A robot's electronics bay, 300 mm wide and 218 mm long between frame members, needs a lid that keeps rain out and carries a 30 kg payload. Distances run forward from the tail's outer face: the lid rests on foam round the bay, meets the front cover's edge at 263.8, where a strip spot-welded under the lid's own edge is screwed to the frame, and is held by M4 screws at 139, 155 mm either side of the centreline; at the tail the frame is bevelled 45° from 2.5 to 8.8, with M4 threads at the middle and 155 mm to each side. A satellite receiver with a 53.4 mm dome looks up through the lid at 134 and squeezes a foam ring against its underside, hung on four M3 screws, set in sealant, at 124 and 144, 39 mm either side, while a plate on top is fixed by M4 screws at 107 and 181, 50 mm either side, which must not let water in.

Payload first: 300 N spread over a 2 mm aluminium sheet held along four edges, 300 by 218 mm, bows it about 1.5 mm. A 1 mm sheet would bow several times as much, so 2 mm of 5052 it is, laser cut and bent.

The only bend is a 45° lip over the tail's bevel, which takes three screws and stiffens that edge. Everything else is flat, so the lid drops straight down and squeezes the foam without dragging it. The front edge stops 1 mm behind the front cover.

The receiver has a 54 mm opening, 0.3 mm clear of its dome all round. The plate's four holes are 6.35 mm, for closed clinch nuts: their screws end in blind threads, so no water passes. The lip's holes are drilled after bending, because they lie too near the bend to stay round.

CAD program (build123d, mm):

```python
"""Rear cover, drawn in its place on the robot: x forward, z up, origin on the floor between the wheels. The tail's outer face is at x = -244."""

import math
from build123d import *

DOWN = (Align.CENTER, Align.CENTER, Align.MAX)
SIDES = (-1, 1)
CLEAR = {3: 3.4, 4: 4.5, 5: 5.5, 6: 6.6}  # ISO 273 medium clearance holes


def corners(long, wide, about=(0, 0)):
    return [(about[0] + i * long / 2, about[1] + j * wide / 2) for i in SIDES for j in SIDES]


BODY_W = 320
NOSE_X, TAIL_X, CREASE_X = 252, -244, 20
BELLY_Z, DECK_Z = 91, 234
SLOPE = 7  # the front cover falls toward the nose
BEVEL = 10
NOSE_Z = DECK_Z - (NOSE_X - BEVEL - CREASE_X) * math.tan(math.radians(SLOPE))
COVER, COVER_R = 2, 2
SEAM = 1  # least gap between two sheets that butt: 0.16 goes to their coats, and up to 0.5 to the scatter of their bends
HULL = [(TAIL_X, BELLY_Z), (NOSE_X, BELLY_Z), (NOSE_X, NOSE_Z - BEVEL), (NOSE_X - BEVEL, NOSE_Z), (CREASE_X, DECK_Z), (TAIL_X + BEVEL, DECK_Z), (TAIL_X, DECK_Z - BEVEL)]
SLOPED = Plane((CREASE_X, 0, DECK_Z), x_dir=(1, 0, 0)).rotated((0, SLOPE, 0))  # the front cover's outer face
DECK = Plane.XY.offset(DECK_Z)
REAR_BEVEL = Plane((TAIL_X + BEVEL / 2, 0, DECK_Z - BEVEL / 2), x_dir=(1, 0, 1), z_dir=(-1, 0, 1))


def sunk(plane, points, depth=0):
    """Planes at points of a face, so deep under it."""
    return [plane.offset(-depth).shift_origin(plane.from_local_coords((*p, -depth))) for p in points]


WALL = 10
EDGE_Y = (BODY_W - WALL) / 2  # the line of screws along each wall
BEVEL_SCREWS = [(0, y) for y in (-EDGE_Y, 0, EDGE_Y)]
DECK_SCREWS = [(-105, s * EDGE_Y) for s in SIDES]


def under_slope(along, depth):
    """A point so far down the front cover and so deep under its face, as (x, z)."""
    point = SLOPED.from_local_coords((along, 0, -depth))
    return point.X, point.Z


REAR_COVER_PATH = [(under_slope(0, COVER)[0] - SEAM, DECK_Z), *HULL[5:7]]  # one seam behind the lower corner of the front cover's edge
GPS_X, GPS_OPENING = -110, 54
PLATE_AHEAD = 10
PLATE_SCREWS = corners(74, 100, (PLATE_AHEAD, 0))
HANGER_SCREWS = corners(20, 78)
BLIND_NUT_HOLE = 6.35


def bent(path, thickness, radius):
    """Section of a bent sheet, in x and z."""
    ways = [(Vector(b) - Vector(a)).normalized() for a, b in zip(path, path[1:])]
    lefts = [Vector(-w.Y, w.X) for w in ways]
    back = [Vector(p) + (m + n) * (thickness / (1 + m.dot(n))) for p, m, n in zip(path, lefts[:1] + lefts, lefts + lefts[-1:])]
    with BuildSketch(Plane.XZ) as section:
        Polygon(*path, *[(p.X, p.Y) for p in reversed(back)], align=None)
        for k in range(1, len(path) - 1):
            outer, inner = (path[k], back[k]) if ways[k - 1].cross(ways[k]).Z > 0 else (back[k], path[k])
            fillet(section.vertices().sort_by_distance(outer)[0], radius + thickness)
            fillet(section.vertices().sort_by_distance(inner)[0], radius)
    return section.sketch


def holes(seats, diameter, depth):
    """Cuts plain holes down from each seat."""
    with Locations(*seats):
        Cylinder(diameter / 2, depth, align=DOWN, mode=Mode.SUBTRACT)


with BuildPart() as cover:
    extrude(bent(REAR_COVER_PATH, COVER, COVER_R), amount=BODY_W / 2, both=True)
    holes(sunk(DECK, DECK_SCREWS) + sunk(REAR_BEVEL, BEVEL_SCREWS), CLEAR[4], COVER)
    holes(sunk(DECK, [(GPS_X + x, y) for x, y in PLATE_SCREWS]), BLIND_NUT_HOLE, COVER)
    holes(sunk(DECK, [(GPS_X + x, y) for x, y in HANGER_SCREWS]), CLEAR[3], COVER)
    holes(sunk(DECK, [(GPS_X, 0)]), GPS_OPENING, COVER)

result = cover.part
```
